Background: a belt in a robot arm is tightened by sliding its motor's mounting plate. A fitter needs a fine, steady push on that plate while its screws are loose.

- Datum: a flat seat on the casting, with two M4 threads, 8 mm deep and 18 mm apart.
- The plate's edge runs parallel to the line through these threads, 13 mm from it, and moves 2 mm either way.
- The plate is 4 mm thick; the middle of its edge lies 4 mm above the seat.
- The casting's pad under the plate stands 2 mm above the seat, and runs on past the plate's edge to 9 mm from the line through the threads.
- Push: 60 N, square to the edge.
- It is set at assembly and when a belt is changed, with a hexagon key.
- 60 a year, under a cover.

A screw through a fixed block gives the fine push, so this is a piece of 10 mm square 6061 bar, sawn 30 mm long, with three holes made in a jig.

Two 4.5 mm holes, 18 mm apart, take M4 × 16 screws down into the seat, with 6 mm in the casting. Between them a third hole is tapped M4 right across the bar, for a set screw with 10 mm of thread.

That hole isn't in the middle of the bar. It lies 4.5 mm above the seat, 0.5 mm below centre. At 4 mm the screw would meet the plate at half its thickness, but a 4 mm screw there has no clearance over the pad under the plate, and scrapes along it if the hole is at all low. The higher hole leaves 0.5 mm under the screw, whose 2.5 mm flat end still lies wholly on the plate's edge. Being 0.5 mm off the middle of that edge, the push of 60 N tips the plate with only 30 N mm, and the plate's own screws, though loose, keep it down. From the block's face to the plate's edge is 8 mm, which a 20 mm set screw spans with the block's thread still full.

At 60 N nothing here is highly loaded, so aluminium will do. Tumbling takes off the saw's burrs.

The model, in build123d:

```python
"""Jack block. The origin is its middle; +X points up from the seat, which is at x = -5, and the plate lies toward -Y."""

from collections import namedtuple
from math import radians, tan
from build123d import *

ADD = Mode.ADD
CUT = Mode.SUBTRACT
UPWARD = (Align.CENTER, Align.CENTER, Align.MIN)
WAYS = {"+X": (1, 0, 0), "-X": (-1, 0, 0), "+Y": (0, 1, 0), "-Y": (0, -1, 0), "+Z": (0, 0, 1), "-Z": (0, 0, -1)}
PITCH = {3: 0.5, 4: 0.7, 5: 0.8, 6: 1.0, 8: 1.25, 10: 1.5}  # ISO metric coarse
CLEAR = {3: 3.4, 4: 4.5, 5: 5.5, 6: 6.6, 8: 9, 10: 11}  # ISO 273 medium
POINT = 0.3  # height of a drill's point, in diameters
LEAD = 0.5  # lead-in chamfer
FLARE = 30  # slope of a lead-in for the work
Cut = namedtuple("Cut", "kind way at size depth cored", defaults=(0,))


def facing(way, at=(0, 0, 0)):
    return Plane(origin=at, x_dir=(0, 1, 0) if "X" in way else (1, 0, 0), z_dir=WAYS[way])


def rods(way, points, d, length, mode=ADD, taper=0):
    with Locations(*[facing(way, p).location for p in points]):
        if taper:
            Cone(d / 2, d / 2 - length * tan(radians(taper)), length, align=UPWARD, mode=mode)
        else:
            Cylinder(d / 2, length, align=UPWARD, mode=mode)


def rod(way, at, d, length, mode=ADD, taper=0):
    rods(way, [at], d, length, mode, taper)


def spun(points, mode=ADD):
    """Revolves a profile of (radius, z) about Z."""
    with BuildSketch(Plane.XZ) as profile:
        Polygon(*[p for k, p in enumerate(points) if p != points[k - 1]], align=None)
    revolve(profile.sketch, Axis.Z, mode=mode)


def rounded(plane, width, height, r):
    with BuildSketch(plane) as outline:
        RectangleRounded(width, height, r)
    return outline.sketch


def cutter(cut):
    """What one feature takes away, below its mouth at z = 0, or above it for a face."""
    kind, _, _, size, depth, cored = cut
    drilled = lambda d, deep: [(d / 2, -deep), (0, -deep - POINT * d)]
    with BuildPart() as tool:
        if kind == "face":
            Box(*size, depth, align=UPWARD)
        elif kind == "recess":
            extrude(rounded(Plane.XY, *size), -depth)
        elif kind == "flare":
            extrude(rounded(Plane.XY.offset(-depth), *size), depth, taper=-FLARE)
        elif kind == "keyway":
            with BuildSketch():
                SlotOverall(size[1], size[0], rotation=90)
            extrude(amount=-depth)
        elif kind == "countersink":
            spun([(0, 0), (size / 2, 0), (size / 2 - depth, -depth), (0, -depth)])
        elif kind == "spigot":
            spun([(size / 2 - LEAD, 0), (size / 2, -LEAD), (size / 2, -depth), (cored / 2, -depth), (cored / 2, 0)])
        elif kind == "seat":
            spun([(0, 0), (size / 2 + LEAD, 0), (size / 2, -LEAD), (size / 2, -depth), (0, -depth)])
        elif kind in ("pocket", "counterbore"):
            rod("-Z", (0, 0, 0), size, depth)
        elif kind in ("drill", "dowel"):  # a dowel's hole is reamed to its bottom, in a jig
            spun([(0, 0), (size / 2, 0), *drilled(size, depth)])
        else:
            core, more = pilot(cut)
            spun([(0, 0), (size / 2, 0), (size / 2, -depth), (core / 2, -depth), *drilled(core, depth + more)])
    return tool.part


def pilot(cut):
    """The drill ahead of a tap or reamer, and how much deeper it goes."""
    return (cut.size - PITCH[cut.size], 2 * PITCH[cut.size]) if cut.kind == "tap" else (round(cut.size - 0.2, 1), 1)


def machine(cuts):
    for cut in cuts:
        tool = cutter(cut)
        with Locations(*[facing(cut.way, p).location for p in cut.at]):
            add(tool, mode=CUT)


Belt = namedtuple("Belt", "pitch teeth centres width tooth land back")
BELT_3 = Belt(3, 40, 144, 9, 0.9, 0.38, 0.8)
LOWER_ARM = 270
MOTOR_3_Z = LOWER_ARM - BELT_3.centres
MOTOR_3_Y = -69
MOTOR_PLATE_T = 4
JACK_BAR, JACK_L, JACK_SEAT = 10, 30, (0, MOTOR_3_Y + 2, MOTOR_3_Z + 43)  # the block whose screw pushes motor 3 off to tighten its belt
JACK_RISE = 0.5  # from the middle of the plate's edge up to the screw's axis, so that the screw clears the pad under the plate
JACK_SCREWS, JACK_AXIS = [(JACK_BAR / 2, 0, z) for z in (-9, 9)], JACK_SEAT[1] - MOTOR_3_Y + (MOTOR_PLATE_T - JACK_BAR) / 2 + JACK_RISE
JACK_BLOCK_CUTS = [Cut("drill", "+X", JACK_SCREWS, CLEAR[4], JACK_BAR + 0.5), Cut("tap", "+Y", [(JACK_AXIS, JACK_BAR / 2, 0)], 4, JACK_BAR + 1.5)]

with BuildPart() as jack:
    Box(JACK_BAR, JACK_BAR, JACK_L)
    machine(JACK_BLOCK_CUTS)

result = jack.part
```
